A spraying drone's arms are round tubes, each gripped at its root by two split clamps between two frame plates. This part is the half that stands on the lower plate.

- Tube: 6061-T6, 40 mm outside, with a 1.2 mm wall that a bonded liner doubles to 2.4 mm under the clamps; its axis is the datum.
- Plate face: 25 mm from the axis.
- The other half has the same bore and stops 0.75 mm beyond the axis. The halves must never meet.
- Two M4 bolts pass from the plate into the other half, 25 mm each side of the axis, closing with about 3 kN each.
- One M4 screw comes through the plate on the centre line and must hold this half before the tube is laid in. In some positions it also stands 2 mm into the tube.
- Load: 2.3 kN from the tube towards the plate.
- Outdoors, in crop spray.
- 4,000 a year.

The part is a constant section, so it is laser cut from 12 mm 6061-T6 plate; the seat is then milled to 40 mm.

At 12 mm thick the tube bears with (2 x 3,000 + 2,300) / (40 x 12) = 17 MPa, which is little for the block. The tube's wall is worked harder: the bolts squeeze it to 3,000 / (12 x 2.4) = 104 MPa, under half the yield of 6061-T6, but only with its liner; bare, it would see 208 MPa. The block stops 0.75 mm short of the axis, leaving a 1.5 mm gap so that the bolts squeeze the tube and not the blocks.

A width of 60 mm leaves 2.75 mm of metal on both sides of each 4.5 mm bolt hole. Under the tube 5 mm remains, enough for seven turns of M4 for the centre screw. That thread runs right through into the seat, so a longer screw can key the tube.

CAD program (OpenSCAD, mm):

```openscad
// Root clamp. The lower half, which is screwed to the plate before its arm is laid in.
// Drawn upside down: the tube's axis is the x axis, and the face on the plate is on top, at z = 25.

$fn = 96;

eps = 0.01;

CLEAR_4 = 4.5;  // M4 clearance hole, ISO 273 medium
ARM_D = 40;
CLAMP_WIDTH = 60;
CLAMP_THICK = 12;
CLAMP_GAP = 1.5;
CLAMP_BOLT = 25;
BAY = 50;

module clamp_section(bore = ARM_D) {
    difference() {
        offset(r = 0.5) offset(delta = -0.5)
            translate([-CLAMP_WIDTH / 2, CLAMP_GAP / 2])
                square([CLAMP_WIDTH, (BAY - CLAMP_GAP) / 2]);
        circle(d = bore);
    }
}

difference() {
    rotate([90, 0, 90])
        linear_extrude(CLAMP_THICK, center = true)
            clamp_section();
    for (y = [-CLAMP_BOLT, CLAMP_BOLT])
        translate([0, y, 0])
            cylinder(d = CLEAR_4, h = BAY / 2 + eps);
    cylinder(r = 2, h = BAY / 2 + eps);
}
```
